A nesting router's table needs a support across the bed under its front edge. Measure from the middle of the table's underside, on the support's centreline. M6 screws come down through the table at nine places, 235 mm apart, out to 940 mm each side. Three air cylinders, 28 mm across, hang 62 mm below the table at x = -760, -527 and 176, 1 mm ahead of the centreline. Behind each, up to two 6 mm air pipes arrive 54 mm down, through a rubber bush made for an 18 mm hole.

The support rests on two bed beams whose tops lie 80 mm below the table and whose inner faces are 1,520 mm apart. Side bars close its ends, 1,908 mm apart. A 130 kg panel may be set down on it alone. It works indoors in wood dust, and 120 are needed a year.

The cylinders have to hang inside the support, so it must be hollow. I saw it from 100 x 80 x 6 mm S235 tube, 1,908 long, laid flat so that its 80 mm height fills the gap. Inside it is 68 mm high, which leaves 12 mm under the cylinders.

The 6 mm wall gives the nine M6 threads one diameter of depth, so no nuts are needed. Holes of 32 mm in the top wall clear the cylinders by 2 mm all round. Three 18 mm holes in the rear wall take the bushes. All are drilled in a jig.

The panel's 1,300 N in mid-span bends the tube about 1,300 x 1,520³ / (48EI) = 0.25 mm. At the 32 mm hole nearest the middle the stress is about 11 MPa, so the holes do no harm. The tube is welded to the beams and painted with the bed.

CAD program (FreeCAD, mm):

```python
"""Front member. The first cross member also lets three pin cylinders and their air lines in.

The origin is the middle of the tube, 40 mm below the table's underside; seen from the front, x runs right, y to the rear and z up.
"""

import FreeCAD as App
import Part
from FreeCAD import Vector

UP = Vector(0, 0, 1)
BACK = Vector(0, 1, 0)
TABLE_T = 30
TABLE_Z = 876
TABLE_FRONT = -45
DECK_Z = TABLE_Z - TABLE_T
ROW_Y = 33  # screw line, from a plate's near edge
ROW_X = [235 * k for k in range(-4, 5)]
PIN_GAP = 13
PIN_BODY = 28
FRONT_PINS = (-760, -527, 176)
BED_HALF = 960
MEMBER_BOX = (100, 80, 6)
EDGE_BAR = (6, 70, 4400)
MEMBER_L = 2 * (BED_HALF - EDGE_BAR[0])
SCREW_D, SCREW_L = 6, 30


def hole(at, places, d, depth, out=UP):
    """Cylinders that go in from each place, against out."""
    return [Part.makeCylinder(d / 2, depth, place - at, -out) for place in places]


def tap(at, spots, d, length):
    """Threads through a wall or plate."""
    return hole(at, spots, d, length + 20)


def rounded_bar(length, w, h, radius):
    """A bar along x, about its middle, with its long edges rounded."""
    bar = Part.makeBox(length, w, h, Vector(-length / 2, -w / 2, -h / 2))
    return bar.makeFillet(radius, [e for e in bar.Edges if e.BoundBox.XLength > length / 2])


def hollow(box, length):
    """A rectangular hollow section along x, about its middle."""
    w, h, wall = box
    outside = rounded_bar(length, w, h, 2 * wall)
    return outside.cut(rounded_bar(length, w - 2 * wall, h - 2 * wall, wall))


MEMBER_AT = Vector(0, TABLE_FRONT + ROW_Y, DECK_Z - MEMBER_BOX[1] / 2)
PIN_AT = [Vector(x, -PIN_GAP, TABLE_Z) for x in FRONT_PINS]
PIN_PORT_Z, GROMMET_D = DECK_Z - 54, 18
GROMMET_AT = [Vector(x, TABLE_FRONT + ROW_Y + MEMBER_BOX[0] / 2, PIN_PORT_Z) for x in FRONT_PINS]
TABLE_SCREWS = [Vector(x, TABLE_FRONT + ROW_Y, TABLE_Z - 7) for x in ROW_X]

member = hollow(MEMBER_BOX, MEMBER_L)
member = member.cut(
    tap(MEMBER_AT, TABLE_SCREWS, SCREW_D, SCREW_L)
    + hole(MEMBER_AT, PIN_AT, PIN_BODY + 4, TABLE_T + 10)
    + hole(MEMBER_AT, GROMMET_AT, GROMMET_D, 10, BACK)
)

result = member
Part.show(result)
```
